The rod of an air cylinder carries a locating pin through car panels; 1,000 a year. From its front end: the pin has a 25 mm flange, an 11 mm cross key just under 2 mm high, a 16 mm shank reaching 20 mm behind the flange, and M6 locks 7.5 mm behind the key's seat. A cap with a 23.5 mm hole and a wiper for the shank comes within 35 mm. Two 16.02 mm bushes guide the rod behind that, and a seal follows them. A 4 mm cross pin for anti-turn rollers sits at 94.9 mm, with an M4 set screw. The piston, 10 mm bore and 6.9 mm long, seats at 151.2 mm under an M10 x 1 nut tightened to 10 Nm. Behind it an 8 mm tail runs through a seal to a sensor target at 212.2 mm, which has a 5.04 mm slot 1.2 mm deep and an M3 screw. Side load is 70 N at the front, 84.7 mm from the nearer bush's centre when the rod is out by its full 40 mm stroke; twist 4 Nm; thrust 525 N.

The side load bends the rod by 70 x 84.7 = 5.9 Nm. Even if all of it fell on the cross-drilled shank, with a section modulus of about 230 mm³, the stress would be 26 MPa. The nut pulls about 10 / (0.2 x 0.01) = 5 kN, or 88 MPa in the 8.5 mm thread relief. Quenched and tempered 42CrMo4 has ample room for both, so wear decides the surface: hard chrome.

The rod is turned from bar. Head, socket, shank and tail are ground in one holding, so the locating pin runs true to the bushes. The head is 24.99 mm across and 33 mm long, which leaves 2 mm to the cap. Its crossed slots are 11.08 mm wide.

Behind the 15.99 mm shank, a shoulder seats the piston on a 9.98 mm pilot. The tail ends in an unbroken cone that opens the seal, then a 5 mm tenon that keys the target.

CAD program (CadQuery, mm):

```python
"""Rod. x = 0 is the back of its head, 33 mm behind the front end, and +x points forward.

The places worked out down to SHOULDER_X, ROD_X among them, count from the cap's back face instead, with the rod drawn in.
"""

import math
import cadquery as cq

SIDE = 45
CAP_L = 12
STROKE = 40
EDGE = 0.5  # broken edges and lead-ins
SMALL_EDGE = 0.3
END_PLAY = 0.2
POINT = 140
TAP_DRILL = {3: 2.5, 4: 3.3, 5: 4.2, 6: 5, 8: 6.8}
ROD_D = 16
SHANK_D = ROD_D - 0.01  # 16 0/-0.02
HEAD_D, HEAD_L, HEAD_EDGE = 24.99, 33, 0.7  # 25 0/-0.02
REACH = 35
SOCKET_D, SOCKET_DEPTH = 16, 20  # H7, for the locating pin
CROSS_W, CROSS_DEPTH = 11.08, 2  # 11 +0.05/+0.1
LOCK_D, LOCK_AT = 6, 7.5  # M6, behind the slot floor
VENT_D, VENT_AT, VENT_MOUTH = 5, 15.5, 5.8
NECK_W, NECK_D = 1.5, 15.6  # grinding relief
SOCKET_RELIEF_W, SOCKET_RELIEF_D = 1.1, 16.3  # and one at the socket's floor
STUD_D = 10
STUD_PILOT_D, STUD_PILOT_L, STUD_L = 9.98, 3.5, 12.5
RELIEF_W, RELIEF_D = 1.5, 8.5
TAIL_D, TAIL_L = 8, 61  # from the shank's shoulder
NOSE_D, NOSE_CONE_L = 6.8, 1.6  # an unbroken cone opens the tail seal, whose lip clears the tenon behind it
TENON_W, TENON_L = 5, 1.4
TAIL_TAP, TAIL_THREAD, TAIL_DRILLED = 3, 8, 10
SEAL_LEAD = (1, 0.4)  # length and rise of the lead-ins that seals pass over
ROD_X = CAP_L + REACH - HEAD_L  # the back of the head is the rod's origin
SCRAPER_RECESS = 4
SCRAPER_X = CAP_L - SCRAPER_RECESS
FRONT_BUSH_L, REAR_BUSH_L = 11, 6
FRONT_BUSH_X = SCRAPER_X - END_PLAY
SLOT_W = 7
OVERRUN = 1.2  # spare roller track at each end of the stroke, so that the cross pin never takes the blow
SLOT_END = FRONT_BUSH_X - FRONT_BUSH_L - SLOT_W / 2
CROSS_PIN_X = SLOT_END - OVERRUN - STROKE
SLOT_START = CROSS_PIN_X - OVERRUN
PIN_D = 4
SET_SCREW_D = 4
REAR_BUSH_X = SLOT_START - SLOT_W / 2 - REAR_BUSH_L
ROD_SEAL_ROOM = 3
WALL_LAND = 1.4
CHAMBER_X = REAR_BUSH_X - ROD_SEAL_ROOM - WALL_LAND
SHOULDER_X = CHAMBER_X - STROKE - OVERRUN
SHANK_L = ROD_X - SHOULDER_X


def turned(points):
    """The solid revolved about x, from the corners (x, diameter) of its half section."""
    return cq.Workplane("XY").polyline([(x, d / 2) for x, d in points]).close().revolve(360, (0, 0, 0), (1, 0, 0))


def point_length(d, angle=POINT):
    return d / 2 / math.tan(math.radians(angle / 2))


def drill_to_axis(body, x, side, body_d, d, mouth_d):
    """A countersunk hole from the side (y, z) of a round body to its axis; the tool starts EDGE clear of the body."""
    y, z = side
    start = body_d / 2 + EDGE
    plane = cq.Plane(origin=(x, y * start, z * start), xDir=(1, 0, 0), normal=(0, y, z))
    return body.copyWorkplane(cq.Workplane(plane)).cskHole(d, mouth_d + 2 * EDGE, 90, depth=start)


LEAD_L, LEAD_RISE = SEAL_LEAD
STUD_END, RELIEF_X, TAIL_END = -SHANK_L - STUD_L, -SHANK_L - STUD_PILOT_L, -SHANK_L - TAIL_L
SLOT_FLOOR = HEAD_L - CROSS_DEPTH
SOCKET_FLOOR = SLOT_FLOOR - SOCKET_DEPTH
ROD_OUTLINE = [
    (HEAD_L, HEAD_D - 2 * SMALL_EDGE), (HEAD_L - SMALL_EDGE, HEAD_D), (HEAD_EDGE, HEAD_D), (0, HEAD_D - 2 * HEAD_EDGE),
    (0, NECK_D), (-NECK_W, NECK_D), (-NECK_W, SHANK_D), (LEAD_L - SHANK_L, SHANK_D), (-SHANK_L, SHANK_D - 2 * LEAD_RISE),
    (-SHANK_L, STUD_PILOT_D), (RELIEF_X, STUD_PILOT_D), (RELIEF_X, RELIEF_D), (RELIEF_X - RELIEF_W, RELIEF_D),
    (RELIEF_X - RELIEF_W, STUD_D), (STUD_END + (STUD_D - RELIEF_D) / 2, STUD_D), (STUD_END, RELIEF_D),
    (STUD_END, TAIL_D), (TAIL_END + TENON_L + NOSE_CONE_L, TAIL_D), (TAIL_END + TENON_L, NOSE_D),
    (TAIL_END + SMALL_EDGE, NOSE_D), (TAIL_END, NOSE_D - 2 * SMALL_EDGE)]
SOCKET = [(HEAD_L, SOCKET_D + 2 * SMALL_EDGE), (SLOT_FLOOR, SOCKET_D + 2 * SMALL_EDGE), (SLOT_FLOOR - SMALL_EDGE, SOCKET_D),
          (SOCKET_FLOOR + SOCKET_RELIEF_W, SOCKET_D), (SOCKET_FLOOR + SOCKET_RELIEF_W, SOCKET_RELIEF_D), (SOCKET_FLOOR, SOCKET_RELIEF_D)]

# Head, socket, shank and tail are ground in one holding, and the sizes hold with the plating
rod = turned([(HEAD_L, 0), *ROD_OUTLINE, (TAIL_END, 0)])

# Socket and crossed slots for the locating pin
rod = rod.cut(turned([(HEAD_L, 0), *SOCKET, (SOCKET_FLOOR, 0)]))
for width, height in ((CROSS_W, SIDE), (SIDE, CROSS_W)):
    rod = rod.cut(cq.Workplane("YZ", origin=(HEAD_L, 0, 0)).rect(width, height).extrude(-CROSS_DEPTH))
for plane in ("XY", "XZ"):
    rod = rod.cut(
        cq.Workplane(plane, origin=(SLOT_FLOOR - LOCK_AT, 0, 0)).circle(LOCK_D / 2).extrude(HEAD_D, both=True)
    )
for side in ((0, 1), (-1, 0), (0, -1), (1, 0)):
    rod = drill_to_axis(rod, SLOT_FLOOR - VENT_AT, side, HEAD_D, VENT_D, VENT_MOUTH)

# Cross pin, and its set screw at right angles; the mouths are chamfered, since the cap's wiper passes them at assembly
for side, d in (((0, 1), PIN_D), ((0, -1), PIN_D), ((1, 0), SET_SCREW_D)):
    rod = drill_to_axis(rod, CROSS_PIN_X - ROD_X, side, SHANK_D, d, d + 2 * EDGE)

# Tenon and thread for the target
for s in (1, -1):
    rod = rod.cut(
        cq.Workplane("XY").box(2 * TENON_L, TAIL_D, TAIL_D).translate((TAIL_END, 0, s * (TENON_W + TAIL_D) / 2))
    )
TAIL_CORE = TAP_DRILL[TAIL_TAP]
rod = rod.cut(turned([
    (TAIL_END, 0), (TAIL_END, TAIL_TAP + 2 * SMALL_EDGE), (TAIL_END + SMALL_EDGE, TAIL_TAP),
    (TAIL_END + TAIL_THREAD, TAIL_TAP), (TAIL_END + TAIL_THREAD, TAIL_CORE), (TAIL_END + TAIL_DRILLED, TAIL_CORE),
    (TAIL_END + TAIL_DRILLED + point_length(TAIL_CORE), 0)]))

result = rod
```
